This is the first bladed row that gas meets in a turbomolecular pump for at least 200 l/s of nitrogen, whose molecules average 470 m/s. It turns at 60,000 rpm, anticlockwise seen from the inlet, and reaches 90 °C. Heights are from its lower hub face.
- Shaft: stainless 303, ground to 34.12 mm h5, with a seat from 0 to 17 mm. The disc must stay tight on it at full speed and hot.
- Next disc: its Ø44 mm hub touches at 0.
- Fixed vanes below: they reach up to 2.5 mm, outside Ø45.4 mm.
- Casing: bore 111.4 mm up to 14.2 mm, narrowing above.
- Magnet keeper: a Ø41 mm flange on the rotor, from 18.5 mm up.
- A shock can move the rotor 0.2 mm sideways before a safety bearing catches it.
- 1,500 a year.

Blades pump well when they move about as fast as the molecules. At 110 mm across, the tips run at π × 0.110 × 1,000 = 346 m/s and keep 0.7 mm from the casing.

The 16 blades stand at 40° and are 10 mm high, steep because the inlet row is there for speed. They start at a radius of 23 mm, where their own pull gives ρω²(r₂² − r₁²)/2 = 138 MPa. 7075-T6 yields near 500 MPa. The channel between blades is still about 5 mm wide at the root, so a five-axis mill can cut them from the solid.

The bore is 34 mm, a shrink of 0.12 mm with a hoop stress of 0.12 / 34 × 71,700 = 253 MPa. Heat takes 0.015 mm of it and spin an estimated 0.064 mm, still to be tested. The hub stands out 3.5 mm on both sides of the blades, so the bore grows evenly, and the blades clear the vanes below by 1 mm.

The model, in FreeCAD:

```python
"""Inlet disc."""

from math import radians, sin, tan
import FreeCAD as App
import Part
from FreeCAD import Vector

EDGE = 0.3  # break on turned edges
TIP_D = 110
SHAFT_D = 34
HUB_D = 44
HUB_OUT = 3.5
BLADE_T = 0.8
INLET_ROW = (10, 46, 16, 40)


def blade_row(row):
    """Flat radial blades with blunted edges, on z = 0. They rise anticlockwise, the way the rotor turns."""
    height, root_d, count, slant = row
    lean, land = height / 2 / tan(radians(slant)), BLADE_T / 2 / sin(radians(slant))
    edge = lean + land - EDGE / tan(radians(slant))
    section = [(-edge, EDGE), (-edge, 0), (land - lean, 0), (edge, height - EDGE), (edge, height), (lean - land, height)]
    points = [Vector(root_d / 2 - 2, y, z) for y, z in section]
    blade = Part.Face(Part.makePolygon(points + points[:1])).extrude(Vector(TIP_D / 2, 0, 0))
    # half a turn keeps the cylinder's seam off the blade tip
    tip = Part.makeCylinder(TIP_D / 2, 3 * height, Vector(0, 0, -height)).rotated(Vector(), Vector(0, 0, 1), 180)
    blade = blade.common(tip)
    return [blade.rotated(Vector(), Vector(0, 0, 1), 360 * k / count) for k in range(count)]


def turned_disc(row, d, bore=SHAFT_D):
    top = 2 * HUB_OUT + row[0]
    hub = Part.makeCylinder(HUB_D / 2, top)
    web = Part.makeCylinder(d / 2, row[0], Vector(0, 0, HUB_OUT))
    disc = hub.fuse(web).cut(Part.makeCylinder(bore / 2, top + 2, Vector(0, 0, -1))).removeSplitter()
    ends = [e for e in disc.Edges if e.CenterOfMass.z < 0.01 or e.CenterOfMass.z > top - 0.01]
    return disc.makeChamfer(EDGE, ends)


row = INLET_ROW

disc = turned_disc(row, row[1])
blades = [blade.translated(Vector(0, 0, HUB_OUT)) for blade in blade_row(row)]

result = disc.multiFuse(blades).removeSplitter()
Part.show(result)
```
